Please design the short link that pulls a gripper finger shut. Datum is its inner pin; y runs along the link to the outer joint, 14 mm away.

At the inner end is a lug 6 mm wide. It reaches 4 mm above and below the pin and 3.5 mm beyond it, away from the gripper's centre. A 3 mm dowel, 14 mm long, is pressed through the lug and stands out equally on both sides. The link leans outward from the gripper's axis by 12.5° to 19.5° as it moves.

At the outer end the link turns through 39° on a 4.95 mm steel sleeve, between two plates 18 mm apart. It should stay centred there.

Force along the link is up to 67 N, push or pull, or 266 N if one finger jams. Play at this joint shows up about six times larger at the fingertip. Greased, dry surroundings, 2,000 a year.

Play matters more than strength here, so both holes are reamed in one set-up: 3.1 mm for the dowel and 5 mm for the sleeve. The blank is 6061 bar, milled to a 7 mm thick, 13.5 mm wide body with rounded ends.

The inner end is a fork with a 6.4 mm slot, cut last so that the bar stays stiff during reaming. A fork loads the dowel evenly on both sides of the lug, with cheeks 3.55 mm thick. The slot's end is round and lies 7.6 mm from the pin. At the lug's sides it is still 5.5 mm deep, while the lug's corner reaches 4.9 mm at the steepest lean.

The outer eye has a 7 mm boss on each side. Together they measure 17.7 mm, so the plates centre the link with 0.3 mm of end play. At 67 N the sleeve joint sees 0.8 MPa and the dowel joint about 3 MPa, low enough for greased aluminium. A jam brings four times as much, but then nothing slides.

The part in FreeCAD (millimetres):

```python
"""Link."""

import FreeCAD as App
import Part
from FreeCAD import Vector

EDGE = 0.3  # edge break and lead-in
PIN_FREE = 3.1
POST_W = 13.5
LINK_L, LINK_T, LINK_W = 14, 7, POST_W
FORK_W = 6.4
FORK_DEPTH = 7.6
BOSS_D, END_PLAY = 7, 0.3
BOSS_ROOM = 6  # the body's edge break stops so far short of the outer eye's centre
EYE_BORE = 5
FINGER_W = 18
EYE_W = FINGER_W - END_PLAY


def rims(shape, d, *heights):
    """The round edges of that diameter at those heights."""
    circles = [e for e in shape.Edges if isinstance(e.Curve, Part.Circle)]
    return [
        e for e in circles
        if abs(2 * e.Curve.Radius - d) < 1e-4 and any(abs(e.Curve.Center.z - z) < 1e-4 for z in heights)
    ]


def round_end(centre, flat, width):
    """A piece of the body, round about that centre and cut off flat at the other end."""
    r = LINK_T / 2
    z = -width / 2
    tip = centre + r if centre > flat else centre - r
    a, b = Vector(-r, flat, z), Vector(-r, centre, z)
    c, d = Vector(r, centre, z), Vector(r, flat, z)
    wire = Part.Wire([
        Part.LineSegment(a, b).toShape(),
        Part.Arc(b, Vector(0, tip, z), c).toShape(),
        Part.LineSegment(c, d).toShape(),
        Part.LineSegment(d, a).toShape(),
    ])
    return Part.Face(wire).extrude(Vector(0, 0, width))


def hinge_bar(width, eye):
    """The body of the link, with a boss on each side of its eye at that height."""
    flat = eye - BOSS_ROOM
    bar = round_end(0, flat, width)
    outlines = [
        e for e in bar.Edges
        if abs(abs(e.CenterOfMass.z) - width / 2) < 1e-4 and e.CenterOfMass.y < flat - 1e-4
    ]
    bar = bar.makeChamfer(EDGE, outlines)
    bar = bar.fuse(round_end(eye, flat, width)).removeSplitter()

    boss_h = (EYE_W - width) / 2
    bosses = [Part.makeCylinder(BOSS_D / 2, boss_h, Vector(0, eye, z)) for z in (-EYE_W / 2, width / 2)]
    bar = bar.fuse(bosses)
    bar = bar.cut(Part.makeCylinder(EYE_BORE / 2, EYE_W + 2, Vector(0, eye, -EYE_W / 2 - 1)))
    return bar.makeChamfer(EDGE, rims(bar, EYE_BORE, -EYE_W / 2, EYE_W / 2))


def fork_slot():
    """The gap of the fork, open at the inner end."""
    r = FORK_W / 2
    x = -LINK_T
    a, b = Vector(x, -FORK_DEPTH, -r), Vector(x, FORK_DEPTH - r, -r)
    c, d = Vector(x, FORK_DEPTH - r, r), Vector(x, -FORK_DEPTH, r)
    wire = Part.Wire([
        Part.LineSegment(a, b).toShape(),
        Part.Arc(b, Vector(x, FORK_DEPTH, 0), c).toShape(),
        Part.LineSegment(c, d).toShape(),
        Part.LineSegment(d, a).toShape(),
    ])
    return Part.Face(wire).extrude(Vector(2 * LINK_T, 0, 0))


# The inner pin is the origin.
link = hinge_bar(LINK_W, LINK_L)
link = link.cut(Part.makeCylinder(PIN_FREE / 2, LINK_W + 2, Vector(0, 0, -LINK_W / 2 - 1)))
link = link.makeChamfer(EDGE, rims(link, PIN_FREE, -LINK_W / 2, LINK_W / 2))
link = link.cut(fork_slot())

result = link
Part.show(result)
```
